This is the inner half of the left upright of a baby push walker. It joins handle, piano and wheel screw. Sizes in mm: x forward, z above the floor, h inward from the joint plane with the outer half.

- Outer half's rim, as corners (x, z, radius): (117,18,38), (201,18,38), (181.5,220.5,60), (23.5,378.5,60), (-28.5,397.5,27), (-48,345,27), (7.5,324.5,30), (117,203,45). It has a rebate 1.8 deep, 1.0 in from the outside.
- Its bosses take 2.9 mm screws at (22,340), (64,296), (110,248), (165,207), (129,168), (129,72), (185,72).
- Handle: hexagon, 35 across level flats, at (-12,361.5), ending at h 6. A 14 mm screw passes through, inside the outer half's 26 mm sleeve.
- Piano: box stub, 37 in x by 64 in z, at (157.5,135). Its latch faces h 7.8. The piano's body starts at h 17.
- Loose wheel nut: 21 mm hexagon at (157,47.5), ending at h 11.2; keep it in.
- Load: 60 N down, giving 1.9 N·m at the hexagon and 12 N·m at the foot, shared with the outer half.
- 100,000 a year.

The piece is a long, hollow half with several sockets, so I mould it in PP: light, tough and cheap at this volume. It stands 16 mm high, 1 mm short of the piano's body, with a 2.2 mm wall.

The handle's socket is a hexagon 35.6 mm across flats and 10 mm deep, so the flats carry the 1.9 N·m. A 26 mm sleeve runs from its floor to the joint plane and meets the outer half's sleeve, so that the knob's clamping force does not bow the shells.

The piano enters through an opening of 64.3 x 37.3 mm with a collar 8 mm deep. The collar's edge lies at h 8, which leaves the latch 0.2 mm to drop behind it.

A short ring ends 0.2 mm from the wheel nut and keeps it in place.

Four cross ribs, 1.4 mm thick, stiffen the walls. A 1.6 mm lip enters the rebate, and seven deep wells take the screw heads. Everything draws in one direction.

The model, in FreeCAD:

```python
"""Left upright inner, lying on its joint plane: x, y and z here are the brief's x, z and h."""

import math
import FreeCAD as App
import Part
from FreeCAD import Vector

DRAFT, CORE_DRAFT, WALL, RIB, RIB_L, RIB_H, LIP_H, PLAY = 1.5, 0.6, 2.2, 1.4, 100, 11.8, 1.6, 0.2
CLEAR_D = 3.2
WELL_D = 6.4
WELL_FLOOR = 2
SHELL_H = 16
AXLE_X = 157
WHEEL_D = 95
SPIGOT_D = 26
AXLE_Z = WHEEL_D / 2
UPRIGHT_EDGE = 7.5
KNOB_X = -12
KNOB_Z = 361.5
UPRIGHT = [(117, 18, 38), (201, 18, 38), (181.5, 220.5, 60), (23.5, 378.5, 60), (-28.5, 397.5, 27),
           (-48, 345, 27), (7.5, 324.5, 30), (117, 203, 45)]
UPRIGHT_SCREWS = [(22, 340), (64, 296), (110, 248), (165, 207), (129, 168), (129, 72), (185, 72)]  # all clear of the piano's ends
UPRIGHT_RIBS = [(44, 322, 45), (88, 274, 45), (134, 226, 45), (150, 188, 0)]
TENON_H = 8
HEX_AF = 35
SOCKET_DEPTH = 10
THREAD_D = 14
THREAD_PLAY = 0.3
NUT_H = 33
PIANO_X = 154
PIANO_Z = 125
FRONT_H = 15
BACK_H = 22
PIANO_EDGE = 6
STUB_Y = 10
STUB_W = 64
STUB_PLAY = 0.15
COLLAR_L = 8


def oblong(length, width, radius, x=0, y=0):
    return [(x + i * length / 2, y + j * width / 2, radius) for i, j in ((-1, -1), (1, -1), (1, 1), (-1, 1))]


def outline(corners, inset=0, z=0):
    """The rounded outline at the height z; its corners (x, y, radius) run counterclockwise."""
    points = [Vector(x, y, z) for x, y, _ in corners]
    arcs = []
    for i, (_, _, radius) in enumerate(corners):
        corner = points[i]
        back = (points[i - 1] - corner).normalize()
        ahead = (points[(i + 1) % len(points)] - corner).normalize()
        middle = (back + ahead).normalize()
        half = back.getAngle(ahead) / 2
        reach = radius / math.tan(half)
        centre = corner + middle * (radius / math.sin(half))
        # an inset tightens the outer corners and widens the inner ones
        side = 1 if ahead.cross(back).z > 0 else -1
        scale = 1 - side * inset / radius
        arcs.append([
            centre + (p - centre) * scale
            for p in (corner + back * reach, centre - middle * radius, corner + ahead * reach)
        ])
    edges = []
    for i, (start, mid, end) in enumerate(arcs):
        edges.append(Part.LineSegment(arcs[i - 1][2], start).toShape())
        edges.append(Part.Arc(start, mid, end).toShape())
    return Part.Wire(edges)


def pad(corners, root, tip, inset=0, angle=CORE_DRAFT):
    """A drafted block or pocket, with that outline at the height root."""
    shrink = abs(tip - root) * math.tan(math.radians(angle))
    return Part.makeLoft([outline(corners, inset, root), outline(corners, inset + shrink, tip)], True, True)


def pillow(corners, height, edge, inset=0):
    """The round-edged body of a half shell; with an inset, the room in it."""
    body = pad(corners, 0, height - inset, inset, DRAFT)
    top = max(body.Faces, key=lambda face: face.CenterOfMass.z)
    return body.makeFillet(edge - inset, top.Edges)


def post(d, root, tip, bore=0):
    """A drafted post, sleeve or core pin, d across at the height root."""
    length = abs(tip - root)
    shrink = length * math.tan(math.radians(CORE_DRAFT))
    base, axis = Vector(0, 0, root), Vector(0, 0, math.copysign(1, tip - root))
    pin = Part.makeCone(d / 2, d / 2 - shrink, length, base, axis)
    if bore:
        pin = pin.cut(Part.makeCone(bore / 2, bore / 2 + shrink, length, base, axis))
    return pin


def with_seats(body, screws, height, floor=WELL_FLOOR):
    """A half shell with its screw wells."""
    for x, y in screws:
        body = body.fuse(post(WELL_D + 2 * RIB, height - WALL / 2, 0).translated(Vector(x, y, 0)))
    for x, y in screws:
        body = body.cut(post(WELL_D, height + 1, floor).translated(Vector(x, y, 0)))
        body = body.cut(Part.makeCylinder(CLEAR_D / 2, height, Vector(x, y, 0)))
    return body


def shell(corners, height, edge, screws, ribs=()):
    """A half shell with wells and a lip. Ribs are (x, y, angle)."""
    half = pillow(corners, height, edge).cut(pillow(corners, height, edge, WALL))
    if ribs:
        room = pillow(corners, height, edge, WALL / 3)
        rib = pad(oblong(RIB_L, RIB, 0.3), height - WALL / 2, height - WALL / 2 - RIB_H)
        for x, y, angle in ribs:
            placed = rib.rotated(Vector(0, 0, 0), Vector(0, 0, 1), angle).translated(Vector(x, y, 0))
            half = half.fuse(placed.common(room))
    down = Vector(0, 0, -LIP_H)
    lip = Part.Face(outline(corners, WALL / 2 + 0.1)).extrude(down).cut(Part.Face(outline(corners, WALL)).extrude(down))
    return with_seats(half.fuse(lip), screws, height)


def piano_socket(root, tip, grow=0):
    """The stub goes in with the keys facing either way."""
    thick, wide = FRONT_H + BACK_H + 2 * STUB_PLAY, STUB_W + 2 * STUB_PLAY
    return pad(oblong(thick, wide, PIANO_EDGE - 1, PIANO_X + (BACK_H - FRONT_H) / 2, PIANO_Z + STUB_Y), root, tip, -grow)


def hexagon(af, z):
    radius = af / 2 / math.cos(math.pi / 6)
    points = [
        Vector(KNOB_X + radius * math.cos(i * math.pi / 3), KNOB_Z + radius * math.sin(i * math.pi / 3), z)
        for i in range(6)
    ]
    return Part.makePolygon(points + points[:1])


def hex_block(grow, root, tip):
    af = HEX_AF + 2 * grow
    shrink = abs(tip - root) * math.tan(math.radians(CORE_DRAFT))
    return Part.makeLoft([hexagon(af, root), hexagon(af - 2 * shrink, tip)], True, True)


def make_left_upright_inner():
    floor = SHELL_H - SOCKET_DEPTH
    upright = shell(UPRIGHT, SHELL_H, UPRIGHT_EDGE, UPRIGHT_SCREWS, UPRIGHT_RIBS)
    # the handle's socket
    upright = upright.fuse(hex_block(WALL, SHELL_H - 1.5, floor - WALL)).cut(hex_block(0.3, SHELL_H, floor))
    upright = upright.fuse(post(SPIGOT_D, floor - 1, 0, SPIGOT_D - 4).translated(Vector(KNOB_X, KNOB_Z, 0)))
    upright = upright.cut(Part.makeCylinder(THREAD_D / 2 + THREAD_PLAY, SHELL_H, Vector(KNOB_X, KNOB_Z, 0)))
    # keeps the nut in its pocket
    keeper = post(THREAD_D + 5, SHELL_H - 1, NUT_H + WALL + PLAY - SHELL_H - TENON_H, THREAD_D + 1)
    upright = upright.fuse(keeper.translated(Vector(AXLE_X, AXLE_Z, 0)))
    upright = upright.fuse(piano_socket(SHELL_H - 1, SHELL_H - COLLAR_L, WALL))  # the piano's latch catches behind this collar
    return upright.cut(piano_socket(SHELL_H, SHELL_H - COLLAR_L)).removeSplitter()


result = make_left_upright_inner()
Part.show(result)
```
